Three of these conductors, spaced 120° apart and each tilted by 45°, form the circularly polarised 5.8 GHz antenna of a quadcopter's video link. Each is a closed loop one wavelength round, counted through the feed. It starts on the outer conductor of a rigid coaxial stem, 3.6 mm in diameter, and returns to the inner pin, 0.9 mm in diameter; both joints are soldered. A plastic cap surrounds them, 29 mm across inside at its foot, with 10.7 mm of height above the point where the loops start. Its inside narrows evenly from 28.9 mm across, 1 mm below that point, to 22.6 mm across, 11.3 mm above it. The loops must keep their shape in vibration and crashes. Make 15,000 a year.

One wavelength at 5.8 GHz is 299.8/5.8 = 51.7 mm, and that fixes the loop. I bend it from 0.8 mm copper wire, which solders readily and is stiff enough to stand on its two joints.

The loop is a sector: a straight leg out from the stem, a bow of 13.2 mm radius, and a straight leg back, with 115° between the legs. The wire itself is 49.0 mm long. The 1.8 mm from the axis to the stem's surface and the 0.9 mm left at the pin make up the rest of the wavelength. Over the wire the loop reaches 13.6 mm from the axis, and when tilted about its first leg it rises about 9.7 mm, under the cap's 10.7 mm. The cap's sloping wall is the tight spot. About 20° round from the first leg, the middle of the wire is 12.8 mm from the axis and 3.2 mm up, where the wall is 13.4 mm from the axis. Square to the wall that is 0.55 mm, and half the wire takes 0.4 mm of it, so the gap is only 0.15 mm. Bending and soldering can use that up: a cap with windows cut in its side is tried over the soldered loops, and a loop that touches is bent clear before the real cap goes on.

Both corners have a bend radius of 1.2 mm, one and a half times the wire, and the whole piece lies in a single plane, which keeps the bending simple.

The part in build123d (millimetres):

```python
"""Antenna leaf."""

import math
from build123d import *

COAX_D = 3.6
LEAF_WIRE = 0.8
LEAF_R = 13.2
LEAF_SPAN = 115
LEAF_BEND = 1.2
LEAF_INNER = 0.92
LEAF_LEG, LEAF_CORNER = math.sqrt((LEAF_R - LEAF_BEND) ** 2 - LEAF_BEND ** 2), math.degrees(math.asin(LEAF_BEND / (LEAF_R - LEAF_BEND)))

with BuildPart() as leaf:
    with BuildLine() as path:
        ground = Line((COAX_D / 2, 0), (LEAF_LEG, 0))
        out = JernArc(ground @ 1, ground % 1, LEAF_BEND, 90 + LEAF_CORNER)
        bow = JernArc(out @ 1, out % 1, LEAF_R, LEAF_SPAN - 2 * LEAF_CORNER)
        back = JernArc(bow @ 1, bow % 1, LEAF_BEND, 90 + LEAF_CORNER)
        PolarLine(back @ 1, LEAF_LEG - LEAF_INNER, direction=back % 1)
    with BuildSketch(Plane.YZ.offset(COAX_D / 2)):
        Circle(LEAF_WIRE / 2)
    sweep(path=path.line)

result = leaf.part
```
